A 6 V toy motor drives a right-angle gear train through this first gear. Measure from the motor's front face, along its shaft.

- Shaft: 2 mm steel with a knurled end, tip at 9.5 mm. It turns at 9,100 rpm free and stalls at 2 mN m.
- Mate: a crown gear with 25 face teeth, module 0.5, its axis square to the shaft and 15.5 mm out. Its teeth lie 8.3 to 9.4 mm out. Their tips come to 1.6 mm from the shaft's axis and their roots lie 2.75 mm from it.
- The crown gear must turn at 8/25 of motor speed.
- Another gear's face passes 3 mm from the shaft's axis, on the opposite side.
- The gear enters the housing with the motor, through a 6.3 mm opening.
- It must run quietly in grease and stay on the shaft without glue.
- Two in each car, 100,000 a year.

The speed ratio fixes eight teeth. At module 0.5 that is a pitch diameter of only 4 mm, so the teeth are shifted outward by 0.25 module. This thickens them at the root and leaves 0.5 mm of wall over the bore. The addendum is cut to 0.9, which keeps the tips at 2.58 mm radius: 0.17 mm clear of the crown's roots, and small enough for the 6.3 mm opening.

At stall the tooth load is 2 N mm / 2 mm = 1 N, so moulded acetal is strong enough, and in grease it slides well enough on its acetal mate. The 1.95 mm bore presses on the 2 mm knurl, with a short cone to start it.

The gear is 4.2 mm long, although the mesh needs only 1.1 mm. The rest is grip on the shaft.

The part in FreeCAD (millimetres):

```python
"""Motor pinion. z = 0 is its end toward the motor, 5.5 mm out from the motor's front face; z runs toward the shaft's tip."""

import math
import FreeCAD as App
import Part
from FreeCAD import Vector

KNURL_BORE = 1.95
MODULE, PRESSURE_ANGLE, BACKLASH = 0.5, 20, 0.1
MOTOR_TEETH = 8
SHIFT = 0.25  # profile shift: plus on pinions, minus on wheels
MOTOR_PINION_L = 4.2
MOTOR_SHAFT_D = 2


def polar(radius, degrees):
    return Vector(radius * math.cos(math.radians(degrees)), radius * math.sin(math.radians(degrees)), 0)


def teeth_outline(teeth, pinion, addendum=1.0):
    """Involute teeth. A wheel has a tooth on its x axis, a pinion a gap."""
    shift, angle = SHIFT if pinion else -SHIFT, math.radians(PRESSURE_ANGLE)
    pitch_r = MODULE * teeth / 2
    base_r, tip_r, root_r = pitch_r * math.cos(angle), pitch_r + MODULE * (addendum + shift), pitch_r - MODULE * (1.25 - shift)
    thickness = MODULE * (math.pi / 2 + 2 * shift * math.tan(angle)) - BACKLASH / 2

    def flank(radius, middle, side):
        here = math.acos(min(base_r / radius, 1))
        half = thickness / (2 * pitch_r) + math.tan(angle) - angle - math.tan(here) + here
        return polar(radius, middle + side * math.degrees(half))

    step, start_r = 360 / teeth, max(base_r, root_r)
    radii = start_r, (start_r + tip_r) / 2, tip_r
    edges = []
    for k in range(teeth):
        middle = (k + pinion / 2) * step
        if root_r < base_r:
            edges.append(Part.LineSegment(flank(root_r, middle, -1), flank(base_r, middle, -1)).toShape())
        edges.append(Part.Arc(*[flank(r, middle, -1) for r in radii]).toShape())
        edges.append(Part.LineSegment(flank(tip_r, middle, -1), flank(tip_r, middle, 1)).toShape())
        edges.append(Part.Arc(*[flank(r, middle, 1) for r in reversed(radii)]).toShape())
        if root_r < base_r:
            edges.append(Part.LineSegment(flank(base_r, middle, 1), flank(root_r, middle, 1)).toShape())
        edges.append(Part.LineSegment(flank(root_r, middle, 1), flank(root_r, middle + step, -1)).toShape())
    return Part.Face(Part.Wire(edges))


pinion = teeth_outline(MOTOR_TEETH, True, 0.9).extrude(Vector(0, 0, MOTOR_PINION_L))
pinion = pinion.cut(Part.makeCylinder(KNURL_BORE / 2, MOTOR_PINION_L))
pinion = pinion.cut(Part.makeCone(MOTOR_SHAFT_D / 2 + 0.15, MOTOR_SHAFT_D / 2 - 0.15, 0.3))

result = pinion
Part.show(result)
```
